A mopping robot presses water out of a removable tank with air. The air has to cross from the robot's hose into the tank each time the tank is pushed home. Datum: the foot of the rear face of the robot's wall, distances toward the tank.
- Wall: about 2 mm thick, leaning so that its rear face stands 0.3 mm past the datum at the hole. This is a 6 mm hole that is split across its middle, so the part can be laid in before the upper half closes.
- Hose: 4 mm outside, arriving from the robot's side and ending level with the datum.
- Tank: its valve has a flat face 9 mm across with a 3 mm hole, 7.8 mm from the datum when home. The recess round it is 15.2 mm wide. The tank's catches let go at a pull of about 25 N.
- Air pressure: 3 kPa or a little more.
- Splashes are usual. 50,000 a year.

The tank arrives straight on, so a soft nose that is pressed shorter makes the seal, and nothing has to be plugged together. Silicone stands the damp and keeps its spring. The part is pressed round a core pin in a mould that parts along its axis.

- The nose reaches 9 mm from the datum, so the tank squeezes it by 1.2 mm.
- Its tip is a ring 7.2 mm outside and 4.4 mm inside. That surrounds the valve's 3 mm hole and stays within its 9 mm face.
- Three collars of 13 mm, with 10 mm necks between them, make the body and leave 1.1 mm on each side in the recess.
- A 6 mm neck lies in the split hole, with a 10 mm flange behind the wall. The closed halves hold it without glue.
- The bore is 3.6 to 3.7 mm where the 4 mm hose is pushed in, so it grips.

Even the necks are about 3 mm thick. The grade must be soft, and the push on the tank is to be measured: it must stay well below the 25 N at which the catches let go.

CAD program (CadQuery, mm):

```python
"""Nozzle. Soft nose that seals on the face of the tank's valve; z runs from the datum, at the foot of the wall's rear face, toward the tank."""

import cadquery as cq

NOZZLE_BORE = (1.8, -4), (1.85, 1), (2.2, 9)

folds = [point for z in (0.3, 2.6, 4.9) for point in ((6.5, z + 0.1), (6.5, z + 1.1), (5, z + 1.5), (5, z + 2))]
nozzle = (
    cq.Workplane("XZ")
    .polyline([NOZZLE_BORE[0], (5, -3.9), (5, -2.6), (3, -2.5), (3, 0.25), *folds[:-1], (4, 6.5), (3.6, 8.95), *NOZZLE_BORE[:0:-1]])
    .close()
    .revolve(360, (0, 0, 0), (0, 1, 0))
)

result = nozzle
```
